This piece carries a 57 kg servo motor on its machine and holds the front bearing. Sizes are from the mounting face (z = 0, rearward) and the shaft axis.

- Machine: pilot 230 j6, 3.86 high; four 14.5 holes on a 265 circle at 45 degrees. Nothing may stand proud of the mounting face outside the pilot.
- Bearing: 110 across, z = 16 to 43, fitted from the front and held both ways. It brings 2,680 N radial and up to 995 N axial.
- Housing: face at z = 20.3, bore 209, O-ring of 2.5 cord. Eight M8 threads at (±68, ±106) and (±106, ±68) take M8 x 25 cap screws from the front. A 4 mm dowel at (0, -110) stands out 5 mm.
- The winding starts at z = 78; the shaft's collar is 62 across.

Peak torque is 152.5 N m. The machine leaves a 260 mm square. Yearly need: 1,200.

At 1,200 a year a gravity die pays where a pressure die would not, and A356 suits it. The plate is 235 mm square and 20.3 thick, so its corners reach the bolt circle. Four pockets lighten the front and leave a web of 9 mm. Ribs about 20 mm wide run from the hub to the bolt holes, which is the path of the load. All cast walls have draft.

The bearing seat is 109.97 mm, a light press. A shoulder of 97 mm stops the ring behind, and a groove of 113 mm takes a snap ring in front, so the bearing goes in from the front. Recesses 12 mm deep sink the screw heads 4 mm below the mounting face and leave 8.3 mm under them. The spigot is 208.9 mm across and 10 long, with an O-ring groove. The dowel's hole is 4.3 mm, so it clocks the flange without fighting the spigot.

CAD program (FreeCAD, mm):

```python
"""Front flange."""

import FreeCAD as App
import Part
from FreeCAD import Vector
from math import acos, atan2, cos, radians, sin, sqrt, tan

FLANGE_T = 20.3
FLANGE_W = 235
EAR_R = 22
PILOT_D, PILOT_H = 230, 3.86
BOLT_CIRCLE, BOLT_HOLE = 265, 14.5
HUB_R, HUB_MOUTH_D, HUB_MOUTH_Z = 68, 118, 2
POCKET_R, POCKET_FLOOR, POCKET_DRAFT = 103, 14, 4
RIB_W, EJECTOR_R = 20, 7
RECESS_R, RECESS_FLARE, RECESS_FLOOR = 10, 14, 12
FRONT_WEB, FRONT_HUB_END, FRONT_SHOULDER_D = 23, 50, 97
STOCK, DRAFT, LEAD_IN = 1.5, 2, 0.5
LOBE_U = 68
LOBE_V = 106
MOUTH_D = 209
SPIGOT_L, SPIGOT_PLAY, SPIGOT_INNER_R = 10, 0.1, 96  # fit H7/f8
GROOVE_W = 3.3
GROOVE_DEPTH = 2
GROOVE_FROM = 3
DOWEL_AT = (0, -110)
DOWEL_HOLE = 8
DOWEL_SLIP_D = 4.3
TIE_SPOTS = [(sx * u, sy * v) for u, v in ((LOBE_U, LOBE_V), (LOBE_V, LOBE_U)) for sx in (1, -1) for sy in (1, -1)]
TIE_HOLE = 9
FRONT_BEARING = (50, 110, 27, 68.8, 92, 19, 8)    # 6310-2RS
FRONT_BEARING_Z = 16
FRONT_SEAT_D = FRONT_BEARING[1] - 0.03
FRONT_BEARING_END = FRONT_BEARING_Z + FRONT_BEARING[2]
BORE_RING_T = 2.5
BORE_RING_D = 113
RING_PLAY = 0.15
ORIGIN, UP = Vector(0, 0, 0), Vector(0, 0, 1)


def revolved(points, rounded=(), radius=0):
    """A half section (r, z), revolved about Z; the corners listed in rounded get the radius."""
    corners = [Vector(r, 0, z) for r, z in points]
    edges, last = [], corners[-1]
    for k, corner in enumerate(corners):
        if k in rounded:
            a = (corners[k - 1] - corner).normalize()
            b = (corners[k + 1] - corner).normalize()
            half = a.getAngle(b) / 2
            start = corner + a * (radius / tan(half))
            end = corner + b * (radius / tan(half))
            middle = corner + (a + b).normalize() * (radius / sin(half) - radius)
            edges.append(Part.LineSegment(last, start).toShape())
            edges.append(Part.Arc(start, middle, end).toShape())
            last = end
        else:
            edges.append(Part.LineSegment(last, corner).toShape())
            last = corner
    return Part.Face(Part.Wire(edges)).revolve(ORIGIN, UP, 360)


def closed_wire(points, centres):
    """A closed outline through the points; a side with a centre is the short arc about it."""
    edges = []
    for start, end, centre in zip(points, points[1:] + points[:1], centres):
        if centre is None:
            edges.append(Part.LineSegment(start, end).toShape())
        else:
            way = ((start - centre) + (end - centre)).normalize()
            middle = centre + way * (start - centre).Length
            edges.append(Part.Arc(start, middle, end).toShape())
    return Part.Wire(edges)


def drafted(outline, z0, z1, angle):
    """A solid with the nominal outline at z0, that narrows upward by the draft angle."""
    inset = (z1 - z0) * tan(radians(angle))
    return Part.makeLoft([outline(0).translated(Vector(0, 0, z0)), outline(inset).translated(Vector(0, 0, z1))], True, True)


def round_floor(solid, z, radius):
    """Round the edges that lie at height z."""
    return solid.makeFillet(radius, [e for e in solid.Edges if abs(e.CenterOfMass.z - z) < 0.01])


def plate_outline(inset):
    middle, r = FLANGE_W / 2 - EAR_R, EAR_R - inset
    points, centres = [], []
    for k in range(4):
        turn = App.Rotation(UP, 90 * k)
        points += [turn.multVec(Vector(middle + r, middle, 0)), turn.multVec(Vector(middle, middle + r, 0))]
        centres += [turn.multVec(Vector(middle, middle, 0)), None]
    return closed_wire(points, centres)


def pocket_outline(inset):
    """A sector between two ribs, less the ejector pads, with its corners rounded."""
    corner = 3.2
    r = corner - inset
    turn = App.Rotation(UP, 45)
    side = -RIB_W / 2 - corner
    pad_u, pad_reach, rim_reach = POCKET_R - EJECTOR_R + 1, EJECTOR_R + corner, POCKET_R - corner
    ejector = turn.multVec(Vector(pad_u, -RIB_W / 2, 0))    # ejector pads

    # centres of the corner arcs: hub to rib, rib to pad, pad to rim
    at_hub = turn.multVec(Vector(sqrt((HUB_R + corner) ** 2 - side ** 2), side, 0))
    at_rib = turn.multVec(Vector(pad_u - sqrt(pad_reach ** 2 - corner ** 2), side, 0))
    pad_r = ejector.Length
    angle = atan2(ejector.y, ejector.x) - acos((pad_r ** 2 + rim_reach ** 2 - pad_reach ** 2) / (2 * pad_r * rim_reach))
    at_rim = Vector(rim_reach * cos(angle), rim_reach * sin(angle), 0)

    to_rib = turn.multVec(Vector(0, 1, 0))
    pad_scale = (EJECTOR_R + inset) / pad_reach
    points = [at_hub * ((HUB_R + inset) / (HUB_R + corner)), at_hub + to_rib * r, at_rib + to_rib * r,
              ejector + (at_rib - ejector) * pad_scale, ejector + (at_rim - ejector) * pad_scale,
              at_rim * ((POCKET_R - inset) / rim_reach)]
    centres = [at_hub, None, at_rib, ejector, at_rim]
    other_points = [Vector(p.x, -p.y, 0) for p in reversed(points)]
    other_centres = [None if c is None else Vector(c.x, -c.y, 0) for c in reversed(centres)]
    return closed_wire(points + other_points, centres + [ORIGIN] + other_centres + [ORIGIN])


def recess_outline(inset):
    nose_r, flare_r = RECESS_R - inset, RECESS_FLARE + inset
    nose = Vector(LOBE_V, LOBE_U, 0)
    flare = Vector(LOBE_V, LOBE_U + RECESS_R + RECESS_FLARE, 0)
    nose_end = nose + Vector(-1, -1, 0) * (nose_r / sqrt(2))
    flare_end = flare + Vector(cos(radians(10)), -sin(radians(10)), 0) * flare_r
    out = nose_end + Vector(3, -3, 0) * RECESS_R
    return closed_wire([nose + Vector(0, nose_r, 0), nose_end, out, Vector(out.x, flare_end.y, 0), flare_end],
                       [nose, None, None, None, flare])


def drilled(d, z0, z1):
    """The room of a drill that goes from z0 to z1 at its full diameter."""
    tip = z1 + (1 if z1 > z0 else -1) * d / 2 * tan(radians(20))
    return revolved([(0, z0), (d / 2, z0), (d / 2, z1), (0, tip)])


def spigot(face, way, d=MOUTH_D):
    """Outline of a spigot with its O-ring groove, from the face that it stands on to its tip."""
    r, floor = (d - SPIGOT_PLAY) / 2, d / 2 - GROOVE_DEPTH
    steps = [(r, 0), (r, GROOVE_FROM), (floor, GROOVE_FROM), (floor, GROOVE_FROM + GROOVE_W), (r, GROOVE_FROM + GROOVE_W),
             (r, SPIGOT_L - 1), (r - LEAD_IN, SPIGOT_L)]
    return [(x, face + way * z) for x, z in steps]


def flange_bore():
    """Outline of the hub's bore, from the front to the rear."""
    seat, shoulder, groove = FRONT_SEAT_D / 2, FRONT_SHOULDER_D / 2, FRONT_BEARING_Z - BORE_RING_T - RING_PLAY
    return [(HUB_MOUTH_D / 2 + LEAD_IN, -PILOT_H), (HUB_MOUTH_D / 2, LEAD_IN - PILOT_H), (HUB_MOUTH_D / 2, HUB_MOUTH_Z),
            (seat + 1, HUB_MOUTH_Z), (seat, HUB_MOUTH_Z + 1), (seat, groove), (BORE_RING_D / 2, groove),
            (BORE_RING_D / 2, FRONT_BEARING_Z), (seat, FRONT_BEARING_Z), (seat, FRONT_BEARING_END),
            (shoulder, FRONT_BEARING_END), (shoulder, FRONT_HUB_END)]


def flange_casting():
    front, back = -PILOT_H - STOCK, FLANGE_T + STOCK
    seat, shoulder, rim = FRONT_BEARING[1] / 2 - STOCK, FRONT_SHOULDER_D / 2 - STOCK, MOUTH_D / 2 + STOCK
    pocket = round_floor(drafted(pocket_outline, front, POCKET_FLOOR, POCKET_DRAFT), POCKET_FLOOR, 1.5)
    # for a screw's head, open toward the side, where it rounds the ear
    recess = round_floor(drafted(recess_outline, RECESS_FLOOR, front - 1, DRAFT), RECESS_FLOOR, 1.5)

    plate = drafted(plate_outline, back, -STOCK, -DRAFT)
    pilot_disc = revolved([(0, front), (PILOT_D / 2 + 1, front), (PILOT_D / 2 + 1.2, -STOCK), (0, -STOCK)])
    rear = revolved([(0, FLANGE_T), (rim + 5, FLANGE_T), (rim + 5, back), (rim + 0.4, back), (rim, back + SPIGOT_L), (SPIGOT_INNER_R, back + SPIGOT_L),
                     (SPIGOT_INNER_R - 1, FRONT_WEB), (HUB_R, FRONT_WEB), (HUB_R - 2, FRONT_HUB_END + STOCK), (0, FRONT_HUB_END + STOCK)],
                    (3, 6, 7), 3)
    core = revolved([(0, front), (seat + 0.5, front), (seat - 1, FRONT_BEARING_END - STOCK), (shoulder - 0.4, FRONT_BEARING_END - STOCK),
                     (shoulder, FRONT_HUB_END + STOCK), (0, FRONT_HUB_END + STOCK)], (2,), 2)
    casting = plate.fuse(pilot_disc).fuse(rear).removeSplitter().cut(core)
    for tool in (pocket, recess, recess.mirror(ORIGIN, Vector(0, 1, 0))):
        for k in range(4):
            casting = casting.cut(tool.rotated(ORIGIN, UP, 90 * k))
    return casting


pilot, far = PILOT_D / 2, FLANGE_W
machined = revolved([(pilot - LEAD_IN, -PILOT_H), (pilot, LEAD_IN - PILOT_H), (pilot, 0), (far, 0), (far, FLANGE_T), *spigot(FLANGE_T, 1),
                     (HUB_R + 10, FLANGE_T + SPIGOT_L), (HUB_R + 10, FRONT_HUB_END), *flange_bore()[::-1]])
flange = flange_casting().common(machined)
for k in range(4):
    angle = radians(45 + 90 * k)
    spot = Vector(BOLT_CIRCLE / 2 * cos(angle), BOLT_CIRCLE / 2 * sin(angle), 0)
    flange = flange.cut(Part.makeCylinder(BOLT_HOLE / 2, FLANGE_T, spot))
for x, y in TIE_SPOTS:
    flange = flange.cut(Part.makeCylinder(TIE_HOLE / 2, FLANGE_T, Vector(x, y, 0)))
flange = flange.cut(drilled(DOWEL_SLIP_D, FLANGE_T, FLANGE_T - DOWEL_HOLE).translated(Vector(*DOWEL_AT, 0)))

result = flange.removeSplitter()
Part.show(result)
```
